Two of these sleeves, end to end on one motor shaft, carry the rotor's magnets and close the magnetic path behind them. The shaft is 22.035 mm across, behind a 3 mm long taper that rises from 19 mm, with a 4 mm wide key standing 1.5 mm proud along both sleeves, and each sleeve has 21 mm of length and takes eight arc magnets, 20.8 mm long, with an inner radius of 16.35 mm and gaps of 1.8 mm between them. The second row of magnets must stand 7.5° round from the first, although both sleeves share the key. Each passes up to 2.85 N m at up to 4,500 rpm, and 60,000 are needed a year.

The magnets need solid iron behind them, and the outline is the same along the whole length. That suits pressed and sintered iron powder, with the bore sized to H7 afterwards for a 0.035 mm press fit.

The sleeve is 32.6 mm across, which leaves 0.05 mm for glue under the magnets. Eight ribs, 1.6 mm wide and 1 mm high, space the magnets and back up the glue against torque.

The 7.5° step needs no second part. The keyway lies 3.75° off the middle of a pole, so turning one sleeve end for end puts the two rows 7.5° apart. A 2 mm dimple marks the outer end, because a sleeve fitted the wrong way round would cancel the step.

The keyway is 4.1 mm wide and leaves 3.5 mm of iron outside it. Both ends of the bore are chamfered down to 22.4 mm, which leaves a 0.2 mm flat so that the punches need no knife edge. The chamfers only guide the sleeve on; the shaft's taper starts the press.

CAD program (FreeCAD, mm):

```python
"""Rotor core."""

import FreeCAD as App
import Part
from FreeCAD import Vector

lead_in = 0.5
sheets = 120
sheet_t = 0.35
stack_l = sheets * sheet_t
stator_bore = 41
poles, rows, skew = 8, 2, 7.5
air_gap = 0.5
band_t = 0.2
magnet_t = 3.5
rotor_d = stator_bore - 2 * air_gap
core_d = rotor_d - 2 * (band_t + magnet_t)
core_bore = 22
core_l = stack_l / rows
core_rib_w, core_rib_h, core_mark_d = 1.6, 1, 2
core_keyway_w = 4.1
core_keyway_depth = 1.8
AXIS = Vector(0, 0, 1)


def rounded_bar(x, length, width, radius, angle):
    """Bar as long as the core, with rounded upright edges, from x outwards and turned about the core's axis."""
    bar = Part.makeBox(length, width, core_l, Vector(x, -width / 2, 0))
    upright = [e for e in bar.Edges if e.BoundBox.ZLength > core_l / 2]
    return bar.makeFillet(radius, upright).rotated(Vector(0, 0, 0), AXIS, angle)


def core_outline():
    # The cylinder's seam lies inside a rib
    body = Part.makeCylinder(core_d / 2, core_l).rotated(Vector(0, 0, 0), AXIS, 180 / poles)
    ribs = [
        rounded_bar(core_d / 2 - core_rib_h, 2 * core_rib_h, core_rib_w, 0.4, (180 + 360 * i) / poles)
        for i in range(poles)
    ]
    return body.multiFuse(ribs).removeSplitter()


def core_keyway():
    """It lies half the skew off a pole's middle, so that two cores back to back stand the whole skew apart."""
    return rounded_bar(0, core_bore / 2 + core_keyway_depth, core_keyway_w, 0.3, skew / 2)


core = core_outline()
mouth_r = core_bore / 2 + 0.2
core = core.cut(Part.makeCylinder(core_bore / 2, core_l))
core = core.cut(Part.makeCone(mouth_r + lead_in, mouth_r, lead_in))
core = core.cut(Part.makeCone(mouth_r, mouth_r + lead_in, lead_in, Vector(0, 0, core_l - lead_in)))
core = core.cut(core_keyway())
# A dimple marks the end that faces away from the other core
dimple_at = Vector(-(core_d + core_bore) / 4, 0, 0)
core = core.cut(Part.makeCone(core_mark_d / 2, core_mark_d / 2 - lead_in, lead_in, dimple_at))

result = core.removeSplitter()
Part.show(result)
```
